Spare batteries for a pocket quadcopter travel among keys, so the cell needs a hard case, of which this is the lower half, 200,000 a year. From a datum on the connector's axis at the pack's front face, the upper half joins it at the height of that axis; the bay's floor lies 7.15 mm below, its rails are 20.3 mm apart, and its mouth, which stops the pack, is 34 mm behind. Inside go a cell 7.5 x 17 x 25 mm on 0.5 mm tape, a 3 mm protection board starting 3.5 mm behind the face, and a keyed socket, 4.6 x 2.6 mm with a rim 0.7 mm larger all round and 0.8 mm thick, which is pushed back with up to 10 N when the pack is plugged in.

The plug's push is the one real load, and it must not reach the solder joints. The socket's rim sits between the front wall and a rib 8.2 mm wide behind it. With 10 N on the connector's axis, 6.1 mm above the floor, the foot of a rib that stood alone would see 61 N·mm / 1.9 mm³ = 32 MPa, under the 40 MPa or so that ABS bears. But it would bend by 10 x 6.1³ / (3 x 2300 MPa x 1.04 mm⁴) = 0.3 mm, and the solder joints would take a share of the push. So two webs 1 mm thick tie the rib to the front wall, up to 2.2 mm below the connector's axis, which leaves 0.2 mm under the socket's rim. Wall and rib then bend together by 10 x 6.1³ / (3 x 2300 MPa x 20 mm⁴) = 0.02 mm, and the rib's free top, slotted for the socket, by 10 x 2.2³ / (3 x 2300 MPa x 0.34 mm⁴) = 0.05 mm, with 21 MPa at the foot of the slot. The rib stands 0.1 mm behind the rim, so the cell is taped down with the rim held back against the rib. The solder joints still take a share, for the cell's foam tape holds them back: at a shear modulus of about 0.3 MPa, its 12 x 16 mm resist with 0.3 x 12 x 16 / 0.5 = 115 N/mm, beside the rib's 10 / 0.07 = 143 N/mm, so 10 x 115 / (115 + 143) = 4.5 N of the push passes through them. They bear it: even the whole 10 N, on two 1 mm tails in a board 0.8 mm thick, is 10 / (2 x π x 1 x 0.8) = 2 MPa, a tenth or less of what solder bears for a moment. When the pack is pulled out, they take the pull until the front wall catches the rim after 0.2 mm. The socket's seat is keyed, so it fits one way up only.

ABS also welds well to the upper half. Walls of 1.05 mm leave at least 17.7 mm inside for the 17 mm cell. The case is 20 mm wide at the rim and, with its draft, about 0.24 mm clear of each rail, and its front corners taper to find the bay.

Behind the mouth the case grows into a cap 4 mm long, which stops against the body and closes its tail. Two ribs on each side of the cap give fingers a hold. The tray is open at the top and drafted 0.5 to 1°, so it leaves a two-part mould directly.

The part in CadQuery (millimetres):

```python
"""Battery tray. Its front looks to -y and its open side to +z; the datum on the connector's axis, at the front face, is at (0, -6.6, 12)."""

import math
import cadquery as cq

SMALL_WALL = 1.05
TUB_WALL = 1.1  # lower body
DRAFT = 1.0
PLAY = 0.1  # a side, between mouldings
BELLY = 3.75
FLOOR = BELLY + TUB_WALL
BAY_MOUTH = 27.4
BELLY_R = 2.2
PACK_L, PACK_W = 38.0, 24.0
CASE_W, CASE_BOTTOM, PACK_SPLIT = 20.0, FLOOR, 12.0
CAP_FRONT, CAP_L, CAP_R, CASE_R = BAY_MOUTH, 4.0, 3.0, 1.5
PACK_FRONT = CAP_FRONT + CAP_L - PACK_L
CASE_LEAD_IN = (1.5, 2.5)  # on the two front corners
GRIP_R, GRIP_YS = 0.55, (28.1, 29.6)  # finger ribs on the cap's sides
CAP_W = PACK_W - 2 * GRIP_R
SOCKET_FACE = (4.6, 2.6, 0.8)
SOCKET_IN = 3.5
CONNECTOR_RIM, CONNECTOR_RIM_T = 0.7, 0.8
WEB_T, WEB_TOP = 1.0, PACK_SPLIT - SOCKET_FACE[1] / 2 - CONNECTOR_RIM - 2 * PLAY  # just under the socket's rim
SOCKET_BACK = PACK_FRONT + SMALL_WALL + PLAY + CONNECTOR_RIM_T


def tan(angle):
    return math.tan(math.radians(angle))


def case_outline(inset):
    """The pack's case at its split, with a lead-in on both front corners."""
    (across, along), half, front = CASE_LEAD_IN, CASE_W / 2 - inset, PACK_FRONT + inset
    slant = math.degrees(math.atan2(across, along))
    side = [
        (CASE_W / 2 - across - inset * tan(45 - slant / 2), front),
        (half, PACK_FRONT + along + inset * tan(slant / 2)),
        (half, CAP_FRONT + 1.4),
    ]
    return cq.Sketch().polygon([*side, *[(-x, y) for x, y in reversed(side)], side[0]])


def cap_outline(inset):
    return (
        cq.Sketch()
        .push([(0, CAP_FRONT + CAP_L / 2)])
        .rect(CAP_W - 2 * inset, CAP_L - 2 * inset)
        .reset()
        .vertices(">Y")
        .fillet(CAP_R - inset - 0.4)
    )


def drafted(outline, inset, depth, draft):
    """A body that narrows from its outline at the split down to that depth."""
    foot = outline(inset + depth * tan(draft)).moved(cq.Location(cq.Vector(0, 0, -depth)))
    return cq.Workplane("XY", origin=(0, 0, PACK_SPLIT)).placeSketch(outline(inset), foot).loft(ruled=True)


def pack(inset):
    """The battery pack below its split: the case that slides into the bay, and the cap that ends the body."""
    case = (
        drafted(case_outline, inset, PACK_SPLIT - CASE_BOTTOM - inset, DRAFT)
        .faces("<Z")
        .edges("not >Y")
        .fillet(CASE_R - inset)
    )
    cap = (
        drafted(cap_outline, inset, PACK_SPLIT - BELLY - inset, DRAFT / 2)
        .faces("<Z")
        .edges("not <Y")
        .fillet(BELLY_R - inset)
    )
    return case.union(cap)


def keyed(width, height, bevel, grow=0):
    """The section of a battery connector: its two lower corners are bevelled."""
    return (
        cq.Sketch()
        .rect(width + 2 * grow, height + 2 * grow)
        .vertices("<Y")
        .chamfer(bevel + grow * (2 - math.sqrt(2)))
    )


def socket_notch():
    """The socket's seat, which it fits one way up only."""
    return (
        cq.Workplane("XZ", origin=(0, PACK_FRONT + SOCKET_IN, PACK_SPLIT))
        .placeSketch(keyed(*SOCKET_FACE, PLAY / 2))
        .extrude(SOCKET_IN + 1)
    )


def finger_ribs(end):
    """The ribs on the cap's sides, from the split down to that level."""
    height = PACK_SPLIT - end
    rib = cq.Solid.makeCone(GRIP_R - height * tan(DRAFT * 0.6), GRIP_R, height)
    return (
        cq.Workplane("XY", origin=(0, 0, end))
        .pushPoints([(side * CAP_W / 2, y) for side in (-1, 1) for y in GRIP_YS])
        .eachpoint(lambda place: rib.moved(place))
    )


def make_battery_tray():
    tray = pack(0).union(finger_ribs(BELLY + BELLY_R + 0.2)).cut(pack(SMALL_WALL))
    foot = CASE_BOTTOM + SMALL_WALL / 2

    # The rib behind the socket's rim takes the push of the plug
    height = PACK_SPLIT - foot
    spread = 2 * height * tan(DRAFT * 0.6)
    rib = (
        cq.Workplane("XY", origin=(0, SOCKET_BACK + PLAY + SMALL_WALL / 2, foot))
        .rect(2 * SOCKET_FACE[0] - 1 + spread, SMALL_WALL + spread)
        .extrude(height, taper=DRAFT * 0.6)
    )

    # Two webs tie the rib to the front wall; the rim is held back against the rib while the cell is taped down
    height = WEB_TOP - foot
    spread = 2 * height * tan(DRAFT * 0.6)
    webs = (
        cq.Workplane("XY", origin=(0, SOCKET_BACK - CONNECTOR_RIM_T / 2, foot))
        .rarray(SOCKET_FACE[0] + WEB_T, 1, 2, 1)
        .rect(WEB_T + spread, 2 * CONNECTOR_RIM_T + spread)
        .extrude(height, taper=DRAFT * 0.6)
    )
    return tray.union(rib).union(webs).cut(socket_notch())


result = make_battery_tray()
```
